A press sets its die height by a nut that turns on a screw which cannot turn. The whole pressing force passes through this nut. Heights are from its lower end face.

- Screw: steel, M220 x 6, entering from above. At the worst setting its full thread starts 18 mm up.
- Below: a steel piston carries the nut on a ring from 224 mm inside diameter outward.
- Above: a retainer holds it down, with 0.3 mm of play over its upper face at 180 mm. From 135 mm up the retainer also surrounds the nut, with a 300 mm bore.
- Around it: a worm wheel with a 300 mm bore, from 25 to 134 mm up, drives the nut with up to 2,900 N m through two keys, 20 x 12 x 80 mm.
- On overload the nut drops 20 mm through the wheel, which must stay engaged.
- Force: 3,260 kN downward. Adjustment is slow, oiled, and made without pressing load.
- 24 a year.

The thread decides the length. A nut 180 mm high keeps 162 mm engaged at the worst setting, or 27 turns. Each turn bears on about 2,200 mm², so 3,260 kN gives 55 N/mm². On the piston's ring the end face carries about 104 N/mm². Both call for a strong bronze that runs on steel, so the nut is CuAl10.

The outside is 299.85 mm and plain, so the nut can slide down through the wheel. Two opposite keyways, 80 mm long, run from 50 to 130 mm up. After a 20 mm drop the keys stand at 30 to 110 mm, still inside the wheel. The keyways' flanks see about 22 N/mm².

A casting saves cutting a thick ring from solid bronze. Thrust face and thread are turned in one chucking so that they are square to each other, and the keyways are milled. A 3 mm chamfer eases the upper edge.

The model, in FreeCAD:

```python
"""Worm wheel nut. Z counts up from the floor under the press: the nut's lower end face lies at z = 1620."""

import FreeCAD as App
import Part
from FreeCAD import Vector

SPIGOT_FIT = 0.15  # large spigots, H7/f7
LEAD_IN = 3
SCREW_D = 220
NUT_D, NUT_Z = 300, (1620, 1800)
NUT_KEY, NUT_KEY_Z = (20, 12, 7.5), (1670, 1750)  # two feather keys, DIN 6885: on a trip the nut drops through the wheel
SIDES = (0, 180)


def boss(span, diameter):
    return Part.makeCylinder(diameter / 2, span[1] - span[0], Vector(0, 0, span[0]))


def make_nut_key():
    """On the nut's +x side."""
    width, height, depth = NUT_KEY
    x = NUT_D / 2 - depth
    r = width / 2
    low, high = NUT_KEY_Z
    profile = Part.Wire([
        Part.LineSegment(Vector(x, r, low + r), Vector(x, r, high - r)).toShape(),
        Part.Arc(Vector(x, r, high - r), Vector(x, 0, high), Vector(x, -r, high - r)).toShape(),
        Part.LineSegment(Vector(x, -r, high - r), Vector(x, -r, low + r)).toShape(),
        Part.Arc(Vector(x, -r, low + r), Vector(x, 0, low), Vector(x, r, low + r)).toShape(),
    ])
    return Part.Face(profile).extrude(Vector(height, 0, 0))


nut = boss(NUT_Z, NUT_D - SPIGOT_FIT)
top_edges = [e for e in nut.Edges if abs(e.CenterOfMass.z - NUT_Z[1]) < 1e-3]
nut = nut.makeChamfer(LEAD_IN, top_edges)
nut = nut.cut(boss(NUT_Z, SCREW_D))
for side in SIDES:
    nut = nut.cut(make_nut_key().rotated(Vector(0, 0, 0), Vector(0, 0, 1), side))

result = nut.removeSplitter()
Part.show(result)
```
